Two links share one wheel axle in a robot's leg. The outer one is fixed to the axle; this inner one swings on it and leads to the rear knee. Datum: the fixed link's inner face, z 0, positive toward the robot's middle.

- Knee: a 12 mm steel pin is pressed in, with its axis 191 mm from the axle's.
- Axle end: a double-row ball bearing, 10 x 22 x 10 mm, lies between z 0.5 and z 10.5 and is pressed into this link.
- A washer of 18 mm turns with the axle; its brim starts at z 11.8.
- The fixed link swings past this one around the axle, so keep at least 1 mm clear of z 0.
- Loads: about 200 N along the link at the drive's peak torque. In a landing it may, at worst, bear the wheel's whole tilting moment, 6.2 N m.
- The bearing must be replaceable with simple tools.
- Yearly quantity: 200.

The 200 N force is small: over a waist of 22 x 7 mm it makes 1.3 MPa. The whole tilting moment would add about 35 MPa, still far below the alloy's yield. The bearing's grip and the room beside the fixed link shape the part.

The link is milled from 6061-T6, 7 mm thick, from z 1.5 to z 8.5. A 10 mm bearing would stick out of that, so the axle's eye is raised by 3 mm on the inner side, 39 mm across. The seat then holds 9 mm of the bearing's width. It is bored 0.01 mm under size for a light press.

A lip 1 mm thick, with a 16 mm opening, stops the bearing at z 10.5. The washer's brim is wider than that opening and stands 0.3 mm off it, so the link cannot slide off the axle even if the press fit loosens. Three round notches, 5 mm across, cut through the lip and uncover the outer ring, so a punch can push the bearing out. Their centres lie 9.5 mm from the axle's axis, so that they reach 1 mm into the lip's opening. At 10.5 mm they would only touch it, since 10.5 - 2.5 = 8 mm is its radius, and that would leave feather edges beside the bearing. Between the notches the washer's brim still overlaps the lip by 1 mm. Both bores are finished in the first set-up, which keeps knee and axle parallel.

CAD program (CadQuery, mm):

```python
"""Rear lower link.

x runs from the knee's axis to the axle's. z runs outward from the robot's centre plane:
the brief's z 0 lies at 105.5 here, and its z counts the other way.
"""

import cadquery as cq

LOWER_LENGTH = 191
REAR_INSET = 8.5
SEAT_GRIP = 0.01
KNEE_BEARING_BORE = 12
PIVOT_BEARING_OD, PIVOT_BEARING_WIDTH = 22, 10  # two rows in angular contact, for the overhung wheel's tilt
PIVOT_SEAT_R = (PIVOT_BEARING_OD - SEAT_GRIP) / 2
KNEE_R = 22
LINK_EDGE = 1
LOWER_IN, LOWER_OUT, EYE_R, LOWER_WAIST = 105.5, 112.5, 21, 11
PIN_R = KNEE_BEARING_BORE / 2
REAR_LOWER_IN, REAR_LOWER_OUT = LOWER_IN - REAR_INSET, LOWER_OUT - REAR_INSET
PIVOT_SHIM = (10, 16, 0.5)
PIVOT_Z = LOWER_IN - PIVOT_SHIM[2] - PIVOT_BEARING_WIDTH
PIVOT_EYE_R, PIVOT_EYE_Z, PIVOT_LIP_R = 19.5, PIVOT_Z - 1, 8  # the eye is raised on its inner side
NOTCH_CIRCLE_R, NOTCH_D, NOTCH_DEPTH = 9.5, 5, 1.5  # in the lip and open to its middle, for pushing the bearing out


def lower_outline(z):
    """Two eyes, and a hollow arc on each side that touches both."""
    low, high = 0, LOWER_LENGTH
    for _ in range(50):  # where the waist lies
        x = (low + high) / 2
        radius, other = ((run ** 2 + LOWER_WAIST ** 2 - r ** 2) / (2 * (r - LOWER_WAIST)) for run, r in ((x, KNEE_R), (LOWER_LENGTH - x, EYE_R)))
        low, high = (x, high) if radius < other else (low, x)
    knee, eye = ((cx + (x - cx) * r / (r + radius), (LOWER_WAIST + radius) * r / (r + radius)) for cx, r in ((0, KNEE_R), (LOWER_LENGTH, EYE_R)))
    return (
        cq.Workplane("XY", origin=(0, 0, z))
        .moveTo(*knee)
        .threePointArc((x, LOWER_WAIST), eye)
        .threePointArc((LOWER_LENGTH + EYE_R, 0), (eye[0], -eye[1]))
        .threePointArc((x, -LOWER_WAIST), (knee[0], -knee[1]))
        .threePointArc((-KNEE_R, 0), knee)
        .close()
    )


def pivot_plane(z):
    return cq.Workplane("XY", origin=(LOWER_LENGTH, 0, z))


link = (
    lower_outline(REAR_LOWER_IN)
    .extrude(REAR_LOWER_OUT - REAR_LOWER_IN)
    .faces("|Z").edges().fillet(LINK_EDGE)
)
pivot_eye = (
    pivot_plane(PIVOT_EYE_Z)
    .circle(PIVOT_EYE_R).extrude(REAR_LOWER_IN - PIVOT_EYE_Z)
    .faces("<Z").edges().fillet(LINK_EDGE)
)
pivot_lip = pivot_plane(PIVOT_EYE_Z).circle(PIVOT_LIP_R).extrude(PIVOT_Z - PIVOT_EYE_Z)
pivot_seat = pivot_plane(PIVOT_Z).circle(PIVOT_SEAT_R).extrude(PIVOT_BEARING_WIDTH)
knee_hole = (
    cq.Workplane("XY", origin=(0, 0, REAR_LOWER_IN))
    .circle(PIN_R).extrude(REAR_LOWER_OUT - REAR_LOWER_IN)
)
notches = (
    pivot_plane(PIVOT_EYE_Z)
    .polarArray(NOTCH_CIRCLE_R, 0, 360, 3)
    .circle(NOTCH_D / 2).extrude(NOTCH_DEPTH)
)

result = (
    link.union(pivot_eye)
    .cut(pivot_lip)
    .cut(pivot_seat)
    .cut(knee_hole)
    .cut(notches)
)
```
